We need the 7-inch propeller for the two rotors of a quadcopter that turn anticlockwise, seen from above. It should give 22 N of thrust at 21,000 rpm for 0.30 N m.

It sits on an 11 mm face. From there a 5 mm shaft rises 15 mm, its top 9 mm threaded M5. A lock nut, 7 mm high with an 11 mm flange, clamps the hub and should end level with the shaft.

Around it, measured from the shaft: the next rotor's axis is 205 mm away, and the nearest corner of the body's top plate is at 91.7 mm. That plate's underside is 7.5 mm above the seat, so the tips should pass below it.

Blades hit grass and twigs and should bend before they shatter. Order quantity is 6,000 a year.

Tough blades in this number point to injection-moulded polycarbonate. The mould opens along the shaft, so blade thickness is laid off in that direction and both faces release.

Three blades reach 88.9 mm radius, 2.8 mm inside the plate's corner, with the tips about 1 mm below its underside. Pitch is about 113 mm at 60 mm radius. Blade thickness falls from 3.4 mm at the root to 1.2 mm at the tip, which keeps mass near the hub.

At 21,000 rpm a 2.2 g blade, centred at 42 mm, pulls with about 450 N. Where it leaves the hub, 25 mm² carries this at 18 MPa, against a yield near 60. Bending adds to that, so an overspeed test is needed.

The hub is 8 mm high, which with the 7 mm nut uses the shaft's 15 mm exactly. Its 5.1 mm bore opens slightly upwards for release. Three pockets from below thin the hub, so that it cools more evenly.

The part in CadQuery (millimetres):

```python
"""Propeller CCW."""

from math import cos, hypot, pi, radians, sin, sqrt
import cadquery as cq

BLADES, PROP_HUB_H, PROP_BORE, CAMBER = 3, 8, 5.1, 0.045
BLADE_WALL, TRAILING_T = 1.1, 0.8
HUB_FLAT, HUB_CORNER_R, HUB_TWIST = 6.8, 1, (-15, 17)
POCKET_D, POCKET_AT, POCKET_H = 3, 5.7, 5.5
BLADE = [(7, 3, 6.9, -2.6, 0.9, 3.4), (13, 5.4, 7.6, -3.6, 0.9, 2.8), (19, 7.6, 8.4, -4.6, 0.9, 2.3), (26, 9, 8.8, -6, 0.9, 2), (34, 9.6, 8.8, -6.9, 1, 1.8),
         (46, 10.3, 8.5, -6.2, 2, 1.6), (60, 10.6, 8, -4.4, 3.5, 1.45), (71, 10.4, 7.7, -3.1, 4.3, 1.35), (79, 9, 7.4, -2.4, 4.9, 1.3), (84, 6.6, 7, -2.2, 5.2, 1.25),
         (87, 3.9, 6.6, -2.1, 5.4, 1.2), (88.9, 0.9, 6.1, -1.8, 5.6, 1.2)]


def mean_line(row, s):
    """The point of a blade section's cambered middle at s, from 0 at the leading edge to 1 at the trailing edge."""
    r, lead, lead_z, trail, trail_z, _ = row
    return cq.Vector(r, lead + (trail - lead) * s, lead_z + (trail_z - lead_z) * s + 4 * CAMBER * hypot(lead - trail, lead_z - trail_z) * s * (1 - s))


def aerofoil(row):
    """Thickness is laid off along the axis, so that both faces leave the mould."""
    _, lead, lead_z, trail, trail_z, thick = row
    slant = hypot(lead - trail, lead_z - trail_z) / (lead - trail)
    wall = lambda s: TRAILING_T if s == 1 else BLADE_WALL * sqrt(1 - max(1 - s / 0.1, 0) ** 2)
    half = lambda s: cq.Vector(0, 0, slant * (wall(s) / 2 + (thick - BLADE_WALL) * 1.3 * sqrt(s) * (1 - s)))
    stations = [0.02, 0.1, 0.25, 0.5, 0.75, 0.9, 1]
    points = [mean_line(row, s) + half(s) for s in reversed(stations)] + [mean_line(row, 0)] + [mean_line(row, s) - half(s) for s in stations]
    steps = [-sqrt(s) for s in reversed(stations)] + [0] + [sqrt(s) for s in stations]
    return cq.Wire.assembleEdges([cq.Edge.makeSpline(points, parameters=steps), cq.Edge.makeLine(points[-1], points[0])])


def hub_level(z, flat, twist):
    """The hub's rounded polygon at height z, with its first corner turned by twist from +x."""
    radius = flat / cos(pi / BLADES)
    angles = [radians(twist + i * 360 / BLADES) for i in range(BLADES)]
    corners = [(radius * cos(a), radius * sin(a)) for a in angles]
    level = cq.Sketch().polygon([*corners, corners[0]]).vertices().fillet(HUB_CORNER_R).reset()
    return level.moved(cq.Location((0, 0, z)))


def make_propeller_ccw():
    blade = cq.Workplane(obj=cq.Solid.makeLoft([aerofoil(row) for row in BLADE]))
    waist = HUB_FLAT / cos(radians(HUB_TWIST[1] - HUB_TWIST[0]) / 2)
    propeller = cq.Workplane("XY").placeSketch(
        hub_level(0, HUB_FLAT, HUB_TWIST[0]),
        hub_level(PROP_HUB_H / 2, waist, sum(HUB_TWIST) / 2),
        hub_level(PROP_HUB_H, HUB_FLAT, HUB_TWIST[1]),
    ).loft()
    for i in range(BLADES):
        propeller = propeller.union(blade.rotate((0, 0, 0), (0, 0, 1), i * 360 / BLADES))

    bore = cq.Workplane(obj=cq.Solid.makeCone(PROP_BORE / 2, PROP_BORE / 2 + 0.08, PROP_HUB_H))
    pocket = cq.Solid.makeCone(POCKET_D / 2, POCKET_D / 2 - 0.15, POCKET_H)
    pockets = cq.Workplane("XY").polarArray(POCKET_AT, 0, 360, BLADES).eachpoint(lambda loc: pocket.moved(loc))
    return propeller.cut(bore).cut(pockets)


result = make_propeller_ccw()
```
